- Keeps one half of a floating alignment sleeve in place inside an SC coupler; a second tube, back to back, keeps the other half.
- Datum: the coupler's middle plane and the port axis.
- Sleeve: 3.2 mm outside, 11.4 mm long, centred on the plane. It must stay free to move slightly, and must not come out when a plug is withdrawn.
- Ferrule: 2.5 mm, entering from the outer end.
- Plug: slides over the tube, 4.6 mm outside, ending 6.5 mm from the plane.
- Latch base: 1.2 mm thick, hole 4.8 mm, with a 5.7 mm recess 0.65 mm deep in its back.
- Dust cap: closes on the outer end with a 45 degree cone, 4.2 mm across at 6.3 mm from the plane.
- No latch load. UL 94 V-0, -25 to +70 °C.
- 144,000 a year.

Between a 3.2 mm sleeve that must float and a 4.6 mm outside there is room for a wall of only 0.6 mm. PA6 V-0 flows well enough to fill that, and the tube carries no latch load.

The bore is 3.35 mm at its narrow end, which leaves the sleeve at least 0.15 mm of play. It is 5.9 mm deep, so two tubes give 11.8 mm for an 11.4 mm sleeve: 0.4 mm of end float. A lip with a 2.7 mm opening lets the ferrule through and stops the sleeve. A funnel in front of the lip leads the ferrule in, and a small chamfer at the back leads the sleeve in.

A rim 5.5 mm across and 0.6 thick lies in the recess of the latch base, trapped there by the second tube. One flat on the rim takes the gate scar clear of the recess wall. The outer end has a 0.4 mm chamfer, on which the cap's cone seats. Half a degree of draft lets the tube leave a straight-pull mould.

The part in FreeCAD (millimetres):

```python
"""Sleeve tube. The bore has a lead-in for the sleeve, a lip that keeps it in, and a funnel for the ferrule."""

from math import radians, tan
import FreeCAD as App
import Part
from FreeCAD import Vector

DRAFT = 0.5
EDGE = 0.15
TUBE_D, TUBE_L, TUBE_CHAMFER, LIP_D, FUNNEL = 4.6, 6.5, 0.4, 2.7, 0.3
BORE_D, BORE_L = 3.35, 5.9
RIM_D = 5.5
RIM_T = 0.6
GATE_FLAT = 2.4

slope, top = tan(radians(DRAFT)), TUBE_L - TUBE_CHAMFER
wide = BORE_D / 2 + BORE_L * slope
profile = [(wide + EDGE, 0), (RIM_D / 2, 0), (RIM_D / 2, RIM_T), (TUBE_D / 2 + (top - RIM_T) * slope, RIM_T), (TUBE_D / 2, top),
           (TUBE_D / 2 - TUBE_CHAMFER, TUBE_L), (LIP_D / 2 + FUNNEL, TUBE_L), (LIP_D / 2, TUBE_L - FUNNEL), (LIP_D / 2, BORE_L),
           (BORE_D / 2, BORE_L), (wide, EDGE)]
outline = Part.makePolygon([Vector(r, 0, z) for r, z in profile + profile[:1]])
tube = Part.Face(outline).revolve(Vector(0, 0, 0), Vector(0, 0, 1), 360)
gate = Part.makeBox(2 * RIM_D, RIM_D, TUBE_L, Vector(-RIM_D, GATE_FLAT, 0))

result = tube.cut(gate)
Part.show(result)
```
